Lid of a robot vacuum's dust bin, opened by hand for emptying; the filter swings up with it. Datum: robot's centre at floor level, y rearward, z up, both sides alike.

- Covers a rim of x ±103.7, from y 72 to a 175 mm radius, with flats at y 168 beyond x ±24. A 2 mm seal there works in a 1.4 gap, up to z 71.3. The robot's deck is at z 74.
- Hinges on 2 mm pins at y 69.6, z 71.3, in ears at x 82.5 to 85; opens 162°.
- Catches under ledges on the bin's flats: x 28.2 to 35.8, underside z 55.1, out to y 169.1.
- Carries the filter frame by its barbs: 10 wide, at y 106.6, x 64.3, underside z 47. It presses the filter's top at z 59.8.
- Leaves x ±15 open behind y 157.6 for a sliding catch, whose tongue, x ±10, leans on the lid's edge there when the bin is pulled.
- Suction is 2,700 Pa.
- 50,000 a year.

The lid is handled every day and needs springy catches, so I mould it in ABS with the catches in one piece. The plate is 2 mm thick and leaves 0.7 under the deck. Suction over a 103 mm span stresses it to about 0.61 x 0.0027 x 103²/2² = 4.4 MPa.

At the rear, two loops 1.7 mm thick hang down and snap under the bin's ledges with about 0.8 mm of hold. On the way the ledges push them out by up to 1 mm. Over their 16 mm of length that strains them by 1.5 x 1.7 x 1/16² = 1%, which ABS takes repeatedly. A bevel at the foot leads them over.

The filter frame hangs in two tabs 18 mm wide, each with a window for a barb. Fingers spread the tabs to free it. Two ribs reach down to z 59.8 and press the filter on its seal.

The hinge knuckles are 4 mm across and grip the pins, which turn in the bin's ears. Slides in the mould form their holes and the tabs' windows.

The model, in build123d:

```python
"""Bin lid."""

import math
from build123d import *

SIDES = (-1, 1)
WALL = 2
DRAFT = 1
DEEP_DRAFT = 0.6
BODY_R = 175
BIN_HALF = 103.7
BIN_Y = 72
BIN_RIM = 69.9
BIN_TOP = 71.3
BIN_WALL = 2.2
BIN_HINGE = (69.6, BIN_TOP)
BIN_PIN = (2, 8)
BIN_EAR = (82.5, 85)
CLASP_X = (24, 40)
CLASP_Y = 168
CLASP_Z = (51, 55)
CLASP_T = 1.7
FILTER = (119, 54.2, 8.7)
MESH = 0.5
CATCH_HALF = 15
CATCH_Y = 157
FILTER_HALF, FILTER_Y, FILTER_Z = 62, (77, 136.2), 47
FILTER_TAB, FILTER_BARB = (62.8, 18), (1.5, 10, 5)  # the frame hangs in two tabs of the lid: their place and width; its barbs' depth, width and height


def upward(face):
    return face if face.normal_at().Z > 0 else -face


def pair(*faces):
    return [upward(f.mirror(Plane.YZ)) for f in faces] + list(faces)


def circle(d, x=0, y=0):
    return Face(Wire.make_circle(d / 2, Plane((x, y, 0))))


def polygon(*corners):
    """Corners are (x, y) or (x, y, radius)."""
    ends, edges = [], []
    for before, here, after in zip(corners[-1:] + corners[:-1], corners, corners[1:] + corners[:1]):
        p, r = Vector(*here[:2]), here[2] if len(here) > 2 else 0
        a, b = (Vector(*before[:2]) - p).normalized(), (Vector(*after[:2]) - p).normalized()
        half = math.radians(a.get_angle(b)) / 2
        ends.append((p + a * (r / math.tan(half)), p + (a + b).normalized() * (r / math.sin(half) - r), p + b * (r / math.tan(half))) if r else (p,))
    for here, after in zip(ends, ends[1:] + ends[:1]):
        edges += [Edge.make_three_point_arc(*here)] if len(here) > 1 else []
        edges += [Edge.make_line(here[-1], after[0])] if (here[-1] - after[0]).length > 1e-6 else []
    return upward(Face(Wire(edges)))


def rect(x0, x1, y0, y1, r=0):
    return polygon((x0, y0, r), (x1, y0, r), (x1, y1, r), (x0, y1, r))


def oblong(size, x=0, y=0, r=0, grow=0):
    return rect(x - size[0] / 2 - grow, x + size[0] / 2 + grow, y - size[1] / 2 - grow, y + size[1] / 2 + grow, r)


def common(a, b):
    return [upward(f) for f in (a & b).faces()]


def prism(face, z0, z1, draft=0):
    """The outline lies at z0 and narrows toward z1 by the draft."""
    solid = Solid.extrude(Pos(0, 0, z0) * face, (0, 0, z1 - z0))
    sides = [f for f in solid.faces() if abs(f.normal_at().Z) < 0.5]
    return solid.draft(sides, Plane((0, 0, z0), z_dir=(0, 0, z1 - z0)), draft) if draft else solid


def across(profile, x0, x1):
    """A profile in (y, z) drawn out along x."""
    return Plane.YZ * prism(profile, x0, x1)


def pad(outlines, z0, z1, draft=DRAFT, mode=Mode.ADD):
    """Extrudes outlines from z0 to z1 into the piece being built; walls to 3 mm take no draft."""
    faces = [f for o in (outlines if isinstance(outlines, list) else [outlines]) for f in o.faces()]
    add([prism(f, z0, z1, draft if abs(z1 - z0) > 3 else 0) for f in faces], mode=mode)


def pocket(outlines, z0, z1, draft=DRAFT):
    pad(outlines, z0, z1, draft, Mode.SUBTRACT)


def cut(*solids):
    add(list(solids), mode=Mode.SUBTRACT)


SEAL_GAP = BIN_TOP - BIN_RIM
FILTER_TOP = FILTER_Z + BIN_WALL + MESH + SEAL_GAP + FILTER[2]


def bin_outline(by=0):
    face = common(rect(-BIN_HALF + by, BIN_HALF - by, BIN_Y + by, 200, 1), circle(2 * (BODY_R - by)))[0]
    return upward(face.fillet_2d(5 - by, face.vertices().group_by(Axis.Y)[-1]))


def bin_plan(by=0):
    """The outline, with a flat for each of the lid's clasps."""
    return (bin_outline(by) - pair(rect(CLASP_X[0] - by, BIN_HALF, CLASP_Y - by, 200, 0.5 + by / 2))).faces()[0]


def filter_windows():
    (_, wide, high), y = FILTER_BARB, sum(FILTER_Y) / 2
    return [across(rect(y - wide / 2 - 0.3, y + wide / 2 + 0.3, FILTER_Z, FILTER_Z + high + 0.5), s * (FILTER_TAB[0] - 0.5), s * 150) for s in SIDES]


def clasp_windows():
    return pair(rect(CLASP_X[0] + 3.7, CLASP_X[1] - 3.7, CLASP_Y, 200))


z0, z1, (x0, x1), y = BIN_TOP, BIN_TOP + WALL, CLASP_X, CLASP_Y + 0.1
clasps, knuckle = pair(rect(x0 + 0.5, x1 - 0.5, y, y + CLASP_T)), (BIN_EAR[0] - 8, BIN_EAR[0] - 0.25)
with BuildPart() as lid:
    pad([bin_plan(0.1) - rect(-CATCH_HALF - 0.6, CATCH_HALF + 0.6, CATCH_Y + 0.55, 200, 1.5), *pair(rect(x0 + 0.5, x1 - 0.5, y - 1, y + CLASP_T))], z0, z1)  # its edge backs the catch's tongue
    pad(clasps, z0, CLASP_Z[0], DEEP_DRAFT)
    pocket(clasp_windows(), z1, CLASP_Z[1], DEEP_DRAFT)
    cut(across(polygon((y, CLASP_Z[0]), (y + 0.8, CLASP_Z[0]), (y, CLASP_Z[0] + 2)), -50, 50))  # lead-in
    add([across(circle(2 * WALL, *BIN_HINGE), s * knuckle[0], s * knuckle[1]) for s in SIDES])
    pad(pair(rect(*knuckle, BIN_HINGE[0], BIN_Y + 1)), z0, z1)
    pad(pair(oblong((1.6, 40), FILTER_HALF - 4.2, sum(FILTER_Y) / 2)), z0, FILTER_TOP)  # press the filter on its gasket
    pad(pair(oblong((2.2, FILTER_TAB[1]), FILTER_TAB[0] + 0.85, sum(FILTER_Y) / 2)), z0, FILTER_Z - 2.5, DEEP_DRAFT)  # fingers spread these to take the filter out
    cut(*filter_windows())
    cut(*[across(circle(BIN_PIN[0] - 0.04, *BIN_HINGE), s * knuckle[1], s * (knuckle[0] + 1.3)) for s in SIDES])

result = lid.part
```
